The deck is the base of a toy brick wagon: everything else presses onto it from above or below, and a child pulls it all off again by hand. Taking the centre of its underside as datum, it receives studs of 4.82 mm diameter and 1.7 mm height from below at x = ±4, ±12, ±20 and ±28, y = ±4 and ±12; some carry a moulding stub up to 0.5 mm high. The pieces below have flat tops out to y = ±15.9 that end 0.3 mm short of x = 0 on either side, and wheel flanges turn 2.1 mm under the datum. Above, it must offer the same studs on an 8 mm grid out to x = ±28 and y = ±20, one system plate (3.2 mm) up, and another plate covers the two middle rows. A child may press on the middle with 10 N. We need 200,000 a year.

The stud grid sets the outline: 8 x 6 studs, less 0.2 mm so that neighbours fit side by side, gives 63.8 x 47.8 mm. What remains is how to grip. I use ABS, injection moulded with a straight pull, because its walls spring and recover.

The underside is hollow, with 1.5 mm walls, a 1.2 mm roof and 35 tubes. Each tube has four flats 6.51 mm apart, which leave 4.8 mm between diagonal neighbours for a 4.82 mm stud. That 0.02 mm is the whole grip, so these faces need tools held to about 0.01 mm. The tubes run the full depth and land on the flat tops below, so the 10 N press goes straight down through them.

Over each stud place a recess 2.6 mm wide and 0.2 mm deep leaves 0.5 mm above the stud, enough for a moulding stub. The deck's own gate sits on a middle stud, where the next plate hides it.

The model, in CadQuery:

```python
"""Deck."""

import math

import cadquery as cq

PITCH, PLATE_H, GAP = 8, 3.2, 0.2
SOCKET, ROOF = 4.8, 1.2  # room for a stud between the walls of a plate or in a tube
STUD_GRIP = 0.02  # on the diameter: about 2 N a stud, so that a child can pry the pieces apart
STUD_D, STUD_H = SOCKET + STUD_GRIP, 1.7
GATE_STUB = 0.5  # the most that a gate's stub stands proud
RECESS_D, RECESS_Z = 2.6, STUD_H + GATE_STUB  # in the roof over each stud's place, so that a plate seats on a gated stud
TUBE_FLATS = 6.51
TUBE_D = 6.7  # the tube is the system's 6.51 across the flats that meet the studs, and thicker between them to fill
DRAFT = 0.5
EASE = 0.2
ROUND = 0.3
DECK_STUDS = (8, 6)


def span(studs):
    return studs * PITCH - GAP


def pocket(nx, ny):
    """Length and width of the room under a plate."""
    return (nx - 1) * PITCH + SOCKET, (ny - 1) * PITCH + SOCKET


def studs(nx, ny, z):
    return (
        cq.Workplane("XY", origin=(0, 0, z))
        .rarray(PITCH, PITCH, nx, ny)
        .circle(STUD_D / 2)
        .extrude(STUD_H)
        .faces(">Z")
        .edges()
        .fillet(EASE)
    )


def tubes(nx, ny, height):
    """Round tubes between the studs' places, with four flats on the diagonals."""
    r = TUBE_D / 2
    corner = math.radians(45) - math.acos(TUBE_FLATS / TUBE_D)
    x, y = r * math.cos(corner), r * math.sin(corner)
    tube = (
        cq.Workplane("XY")
        .moveTo(x, -y)
        .threePointArc((r, 0), (x, y))
        .lineTo(y, x)
        .threePointArc((0, r), (-y, x))
        .lineTo(-x, y)
        .threePointArc((-r, 0), (-x, -y))
        .lineTo(-y, -x)
        .threePointArc((0, -r), (y, -x))
        .close()
        .moveTo(0, 0)
        .circle(SOCKET / 2)
        .extrude(height)
        .val()
    )
    return cq.Workplane("XY").rarray(PITCH, PITCH, nx - 1, ny - 1).eachpoint(lambda loc: tube.moved(loc))


def plate(nx, ny):
    """A system plate: studs above, and below a rim with tubes that grip the studs of the next."""
    depth = PLATE_H - ROOF
    # underside
    room = cq.Workplane("XY").rect(*pocket(nx, ny)).extrude(depth).cut(tubes(nx, ny, depth))
    # room for a gate's stub
    recesses = cq.Workplane("XY").rarray(PITCH, PITCH, nx, ny).circle(RECESS_D / 2).extrude(RECESS_Z)
    return (
        cq.Workplane("XY")
        .rect(span(nx), span(ny))
        .extrude(PLATE_H, taper=DRAFT)
        .cut(room)
        .faces("-Z")
        .faces(">Z")
        .edges()
        .fillet(ROUND)
        .cut(recesses)
        .union(studs(nx, ny, PLATE_H))
    )


result = plate(*DECK_STUDS)
```
